- Outer support for the upper pin of a boom-lift cylinder on a drill rig. A boss on the boom supports the pin's inner end.
- Datum: pin axis; forward and up along the boom; sideways from the middle of the cylinder eye.
- Eye: 60 mm wide. Pin: 59.8 mm, for a 60 mm hole, with a 110 mm flange on this support's outer face and two bolts M10, 44 mm before and behind the axis.
- Cross rib: rear face 92 mm ahead of the axis. Cover plate: underside 85 mm above it, rear edge 7 mm ahead of it.
- The cylinder's 142 mm gland comes within 89 mm of the axis from behind and below.
- Load: 247 kN in the cylinder when its valve holds, about half of it here.
- 20 a year, left and right alike.

About 124 kN reaches this side of the pin. In 25 mm plate it bears with 124,000 / (60 x 25) = 83 MPa, which suits S355. A flat laser-cut lug is enough, and it can be turned over for the other side. The pin's hole is cut small and bored to 60 mm in line with the boss after welding, as a laser doesn't hold 0.2 mm of play through 25 mm plate.

Its eye has a 58 mm radius. That supports the 110 mm pin flange and still clears the gland, which comes no nearer than 89 mm. From the eye the outline widens forward and up to two straight edges, one welded to the cross rib and one to the cover plate. The rear 40 mm of the upper edge lies behind the cover and stays free. The cylinder pushes forward and up, at 34 to 38 degrees to the boom, so the load runs into the rib and cover through solid plate.

The inner face stands 31 mm from the eye's middle, 1 mm clear of it. Two M10 threads hold the pin's flange.

CAD program (FreeCAD, mm):

```python
"""Lift lug, drawn flat: x forward along the boom and y up, both from the boom's pivot, z through the plate. The pin's axis is at LIFT_HEAD."""

import math
import FreeCAD as App
import Part
from FreeCAD import Vector

MEDIUM = 15
STOUT = 25
PIN_FLANGE_SCREW = 44
BOOM_TOP = 360
LIFT_HEAD = (983, 260)
LUG_RIB_X = 1075
LARGE_PIN = 60


def turned(v, angle):
    return App.Rotation(Vector(0, 0, 1), angle).multVec(v)


def profile(corners):
    """A face inside corners (x, y); a corner (x, y, r) is rounded about that centre."""
    rings = [(Vector(c[0], c[1], 0), c[2] if len(c) > 2 else 0) for c in corners]
    if sum(a.cross(b).z for (a, _), (b, _) in zip(rings, rings[1:] + rings[:1])) < -1e-6:
        rings.reverse()
    lines = []
    for (a, ra), (b, rb) in zip(rings, rings[1:] + rings[:1]):
        along = b - a
        lean = math.degrees(math.acos((ra - rb) / along.Length))
        out = turned(along * (1 / along.Length), -lean)
        lines.append((a + out * ra, b + out * rb, out))
    edges = []
    for (centre, r), (_, arrive, n0), (leave, end, n1) in zip(rings, lines[-1:] + lines, lines):
        if r:
            turn = math.degrees(math.atan2(n0.cross(n1).z, n0.dot(n1))) % 360
            edges.append(Part.Arc(arrive, centre + turned(n0, turn / 2) * r, leave).toShape())
        edges.append(Part.LineSegment(leave, end).toShape())
    return Part.Face(Part.Wire(edges))


def plate(face, t):
    return face.extrude(Vector(0, 0, t))


def holes(shape, d, *points):
    for x, y in points:
        shape = shape.cut(Part.makeCylinder(d / 2, STOUT + 2, Vector(x, y, -1)))
    return shape


def flange_screws(at):
    return [(at[0] + PIN_FLANGE_SCREW, at[1]), (at[0] - PIN_FLANGE_SCREW, at[1])]


piece = plate(profile([(*LIFT_HEAD, 58), (LUG_RIB_X, 190), (LUG_RIB_X, BOOM_TOP - MEDIUM), (950, BOOM_TOP - MEDIUM)]), STOUT)
piece = holes(piece, LARGE_PIN, LIFT_HEAD)
piece = holes(piece, 10, *flange_screws(LIFT_HEAD))

result = piece
Part.show(result)
```
